The rotor carries ten vanes round inside the oval track of a steering pump, at up to 7,000 rpm in oil at up to 120 °C and 95 bar. It takes 18 N m from a shaft with a 23-tooth involute spline (module 0.6, 25 degrees, 15 mm over the teeth) and turns between two flat faces 15 mm apart. Measured from the axis, the track's radius varies from 20 to 23 mm, and ring grooves in both faces bring delivery oil to the vanes' inner edges between 10 and 13.6 mm; each vane is 2.47 mm thick, 8 mm high and rounded at both edges, and must slide freely over the whole stroke. The yearly need is 20,000.

One outline along the whole axis lets the rotor be pressed with its slots and spline, then sintered, hardened to 54 HRC and ground on faces and slots.

The diameter is 39.4 mm, 0.3 mm clear of the track's smallest radius. With a vane at full reach its inner edge is at 15 mm radius, so 4.7 mm stays in the slot to guide it. At the smallest radius the edge comes in to 12 mm. Each slot therefore ends in a 3.6 mm round root centred at 11.8 mm, which leaves oil under the vane and lines up with the grooves in the faces.

The root leaves 2.35 mm of wall to the spline and about 3.7 mm to the next root, enough to press well. The slots are 2.5 mm wide, for 0.03 mm of play. The rotor is 14.98 mm wide, so it runs with 0.02 mm between the faces.

The model, in CadQuery:

```python
"""Rotor."""

from math import acos, cos, degrees, pi, radians, sin, tan
import cadquery as cq

RING_W = 15
ROTOR_D = 39.4
VANES = 10
SLOT_W = 2.5
ROOT_R = 11.8
ROOT_D = 3.6
SIDE_PLAY = 0.02
MODULE, TEETH, FLANK, BACKLASH = 0.6, 23, 25, 0.08


def polar(r, angle):
    return r * cos(radians(angle)), r * sin(radians(angle))


def spline(inner, outer, wider):
    """The involute spline's section between two diameters, with its teeth so much wider than half a pitch."""
    pitch_r = MODULE * TEETH / 2
    involute = lambda r: tan(a := acos(min(1, pitch_r * cos(radians(FLANK)) / r))) - a
    half = lambda r: degrees(pi / 2 / TEETH + wider / 2 / pitch_r + involute(pitch_r) - involute(r))
    radii, step = (inner / 2, (inner + outer) / 4, outer / 2), 360 / TEETH
    root, middle, tip = radii
    sketch = cq.Workplane("XY").moveTo(*polar(root, -half(root)))
    for a in (k * step for k in range(TEETH)):
        sketch = (
            sketch.threePointArc(polar(middle, a - half(middle)), polar(tip, a - half(tip)))
            .threePointArc(polar(tip, a), polar(tip, a + half(tip)))
            .threePointArc(polar(middle, a + half(middle)), polar(root, a + half(root)))
            .threePointArc(polar(root, a + step / 2), polar(root, a + step - half(root)))
        )
    return sketch.close()


stock = 0.0
length = RING_W - SIDE_PLAY + 2 * stock

bore = spline(MODULE * (TEETH - 1.5), MODULE * (TEETH + 2.5), BACKLASH).extrude(length)
roots = cq.Workplane("XY").polarArray(ROOT_R, 0, 360, VANES).circle(ROOT_D / 2).extrude(length)
slots = (
    cq.Workplane("XY")
    .polarArray(ROOT_R + ROTOR_D / 4, 0, 360, VANES)
    .rect(ROTOR_D / 2, SLOT_W - 2 * stock)
    .extrude(length)
)

result = (
    cq.Workplane("XY")
    .circle(ROTOR_D / 2)
    .extrude(length)
    .cut(bore)
    .cut(roots)
    .cut(slots)
    .translate((0, 0, -stock))
)
```
